In our flooded thruster the motor's magnet ring turns the propeller directly. Your part ties ring, shaft and propeller together.

Take the aft face of the rear bearing as zero, aft positive. The bearing's inner ring may be touched only inside 8 mm diameter; the fixed windings also end at 0. The magnet ring ends at 5 and has a 39.6 mm bore and 42 mm outside. The shaft is 6.025 mm where you hold it and has a 6.5 mm head that begins at 8. The propeller's floor sits at 8, in a 42.4 mm pocket with a 1 mm fillet in its corner. It has two screw holes for M3 at 13 mm radius and, at right angles to them, two 6 mm water holes at the same radius.

1.1 N m peak, 110 N thrust, 7,200 rpm, salt water that must flow through for cooling. 240 a year.

The part spins at 7,200 rpm, so ring and shaft must be true to each other. I turn it from 6061 aluminium, with the ring's spigot and the shaft's bore cut in one chucking, then anodise it. A film of 20 µm closes the bore by up to 0.02 mm, so I turn it with that allowance: the sizes here are those after anodising.

A boss 8 mm across and 1 mm high meets the inner ring alone. It carries the 110 N ahead and keeps the bell 1 mm off the windings. The spigot, 39.55 mm, enters the magnet ring from 1 to 5 and is glued there. The glue carries the 1.1 N m: 56 N over 435 mm² is only 0.13 MPa. Behind it a 42 mm flange, 3 mm thick, backs the ring. The 6 mm bore grips the shaft over 7 mm with 0.025 mm of interference, and the shaft's head bears on the aft face when the boat goes astern.

The aft edge has a 1 mm chamfer to clear the propeller's fillet. Two M3 threads, 7 mm long, take the propeller; 1.1 N m at 13 mm radius puts 42 N on each. Two 6 mm holes line up with the propeller's and let water through.

The part in build123d (millimetres):

```python
"""Rotor bell. z runs forward along the shaft, and the rear bearing's aft face, the brief's zero, lies at z = -40: the brief's 8 is z = -48."""

from build123d import *

TUBE_END = -40
RING_D = 42
RING_BORE = 39.6
RING_END = -45
RING_BOSS = (8, 1)
SHAFT_D = 6
BELL_END = -48
BELL_HOLE_R = 13
FLUSH_D = 6
HUB_FILLET = 1
BASE = (Align.CENTER, Align.CENTER, Align.MIN)
SIDES = (1, -1)  # opposite sides of the axis
BELL_FACE = TUBE_END - RING_BOSS[1]


def outline(corners, plane=Plane.XY, grow=0):
    """A closed outline through (u, v) or (u, v, corner radius)."""
    with BuildSketch(plane) as sketch:
        Polygon(*(c[:2] for c in corners), align=None)
        for corner in corners:
            if len(corner) > 2 and corner[2]:
                fillet(sketch.vertices().sort_by_distance((*corner[:2], 0))[0], corner[2])
        if grow:
            offset(amount=grow, kind=Kind.INTERSECTION)
    return sketch.sketch


def section(corners):
    """The half section (radius, z) of a round piece."""
    return outline(corners, Plane.XZ)


def bore(points, diameter, low, high, plane=Plane.XY):
    """Cuts upright holes from low to high in the piece that is being built."""
    with Locations(*(plane.location * Pos(x, y, low) for x, y in points)):
        Cylinder(diameter / 2, high - low, align=BASE, mode=Mode.SUBTRACT)


def turned(shape):
    outside, inside = shape
    return section(outside + (inside[::-1] if inside else [(0, outside[-1][1]), (0, outside[0][1])]))


PROP_SCREWS = [(s * BELL_HOLE_R, 0) for s in SIDES]
FLUSH_HOLES = [(0, s * BELL_HOLE_R) for s in SIDES]
BOSS_R = RING_BOSS[0] / 2
BELL_R = RING_BORE / 2 - 0.025
BELL = ([(BOSS_R, TUBE_END), (BOSS_R, BELL_FACE), (BELL_R - 0.5, BELL_FACE), (BELL_R, BELL_FACE - 0.5), (BELL_R, RING_END), (RING_D / 2, RING_END),
         (RING_D / 2, BELL_END + HUB_FILLET), (RING_D / 2 - HUB_FILLET, BELL_END)],
        [(SHAFT_D / 2, TUBE_END), (SHAFT_D / 2, BELL_END)])

with BuildPart() as bell:
    revolve(turned(BELL), Axis.Z)
    bore(PROP_SCREWS, 3, BELL_END, BELL_FACE)
    bore(FLUSH_HOLES, FLUSH_D, BELL_END, BELL_FACE)

result = bell.part
```
